The screw joins a grasper's thumb lever to its fixed handle. Staff undo it with wet, gloved fingers at every wash, without tools.

All heights are from the face of the fixed handle's lug. Into the lug go a 4.0 mm seat, 1.8 mm deep, and then an M3 thread down to 5.5 mm. The lever's eye lies on the lug: 2.0 mm thick, 4.0 mm bore. It turns 7 degrees and must stay free however hard the screw is tightened. Above the eye sits a spring coil with a 6.7 mm bore, whose top is 5.75 mm high. The coil leans on the screw and must not lift off.

The lever pushes sideways with up to 430 N. The screw is steamed at 134 C. Yearly quantity: 3,000.

One turned piece does four jobs, in steps from the bottom up. It is 420 stainless, hardened so the lever doesn't wear it, with the shoulder ground.

The M3 thread only holds the screw down. Above it, a 3.97 mm shoulder sits 1.8 mm deep in the lug's seat, so the side load goes into the seat and not the thread. With 430 N acting 1 mm above the lug, the shoulder bends to about 70 MPa.

The shoulder bottoms in the seat and stands 2.1 mm above the lug. The eye is 2.0 mm thick, so it keeps 0.1 mm of play at any tightness.

Next comes a 6 mm collar, 3.7 mm high, for the coil to lean on. The 10 mm knob above it overhangs the coil and keeps it down. The knob is 1.8 mm thick, with a straight knurl for wet gloves.

A relief 1 mm wide between thread and shoulder lets both be finished cleanly.

The part in FreeCAD (millimetres):

```python
"""Pivot screw."""

import FreeCAD as App
import Part
from FreeCAD import Vector

PLAY = 0.03
END_PLAY = 0.1
LEAD_IN = 0.3
THICK = 5
LUG_T = 3
BOSS_T = 2.5
KNOB_D, KNOB_T, KNOB_EDGE, KNURLS, KNURL_DEPTH = 10, 1.8, 0.2, 48, 0.15
COLLAR_D, COLLAR_T, PIVOT_HOLE, PILOT_L = 6, 3.7, 4, 1.8  # the shoulder is let into the lug by PILOT_L
THREAD_D = 3
RELIEF_D = 2.3
RELIEF_W = 1
SHANK_L, SHOULDER_L = LUG_T + BOSS_T, THICK - LUG_T + END_PLAY

thread, relief, shoulder, collar = THREAD_D / 2, RELIEF_D / 2, (PIVOT_HOLE - PLAY) / 2, COLLAR_D / 2
under_knob = SHOULDER_L + COLLAR_T

knob = Part.makeCylinder(KNOB_D / 2, KNOB_T, Vector(0, 0, under_knob))
knob = knob.makeChamfer(KNOB_EDGE, [e for e in knob.Edges if isinstance(e.Curve, Part.Circle)])

groove = Part.Face(Part.makePolygon([
    Vector(KNOB_D / 2 + KNURL_DEPTH, 0, under_knob),
    Vector(KNOB_D / 2, KNURL_DEPTH, under_knob),
    Vector(KNOB_D / 2 - KNURL_DEPTH, 0, under_knob),
    Vector(KNOB_D / 2, -KNURL_DEPTH, under_knob),
    Vector(KNOB_D / 2 + KNURL_DEPTH, 0, under_knob),
])).extrude(Vector(0, 0, KNOB_T))
knurl = [  # straight knurl
    groove.rotated(Vector(0, 0, 0), Vector(0, 0, 1), i * 360 / KNURLS) for i in range(KNURLS)
]

profile = [  # thread, relief, shoulder for lug and lever, collar for the spring
    (0, under_knob), (0, -SHANK_L), (relief, -SHANK_L), (thread, thread - relief - SHANK_L),
    (thread, -PILOT_L - RELIEF_W), (relief, -PILOT_L - RELIEF_W), (relief, -PILOT_L),
    (shoulder - KNOB_EDGE, -PILOT_L), (shoulder, KNOB_EDGE - PILOT_L), (shoulder, SHOULDER_L),
    (collar - LEAD_IN, SHOULDER_L), (collar, SHOULDER_L + LEAD_IN), (collar, under_knob),
    (0, under_knob),
]
shank = Part.Face(Part.makePolygon([Vector(r, 0, z) for r, z in profile])).revolve(
    Vector(0, 0, 0), Vector(0, 0, 1), 360
)

result = knob.cut(knurl).fuse(shank)
Part.show(result)
```
